In the side truss of a work platform's base, a roller track runs along the top rail, and this upright carries the rail where two sloping struts meet it from either side. The lower rail's top face and the upper rail's underside are 630 mm apart; the lower rail is 80 mm wide, the upper one 120 mm, with their outer faces flush, and each strut, 50 mm square and at 30 degrees to the rails, reaches the upper rail with its centre line 95 mm from the upright's own. A roller passing overhead, 65 mm inboard of the outer faces, can press down with 30 kN, and 24 uprights are needed a year for dry indoor use.

This is a short column. I take S355 square tube, 50 x 50 x 4, sawn square to 630 mm and welded at both ends.

Its section is about 708 mm², so 30 kN gives 42 MPa. The roller runs 25 mm inboard of the post's middle; if the post took all of that bending, it would add 76 MPa. Buckling is no concern: with pinned ends it would take over 1,000 kN, far more than the steel's own yield load of about 250 kN.

The width suits the joints. Centred on the 80 mm lower rail, the tube leaves 15 mm on each side. The rail's rounded corner takes 12 mm of that, but a 4 mm fillet weld runs only 1 mm onto the curve, where it has dropped less than 0.1 mm. The tube still lands fully under the wider top rail. Half its width is 25 mm, which leaves the struts room to land beside it. There are no holes or bevels, so one saw stop makes the batch.

CAD program (CadQuery, mm):

```python
"""Apex post."""

import cadquery as cq

RAIL_H = 120
TOP_RAIL_H = 80
STRUT_W, STRUT_H, STRUT_WALL = 50, 50, 4  # w lies across, h stands up
BASE_BOTTOM, BASE_TOP = 80, 910
RAIL_TOP = BASE_BOTTOM + RAIL_H
TRUSS_TOP = BASE_TOP - TOP_RAIL_H
TRUSS_H = TRUSS_TOP - RAIL_TOP


def sawn(w, h, wall, length):
    """A length of box stock along x, centred."""
    bore = (
        cq.Workplane("XY")
        .box(length, w - 2 * wall, h - 2 * wall)
        .edges("|X")
        .fillet(0.5 * wall)
    )
    return cq.Workplane("XY").box(length, w, h).edges("|X").fillet(1.5 * wall).cut(bore)


result = sawn(STRUT_W, STRUT_H, STRUT_WALL, TRUSS_H)
```
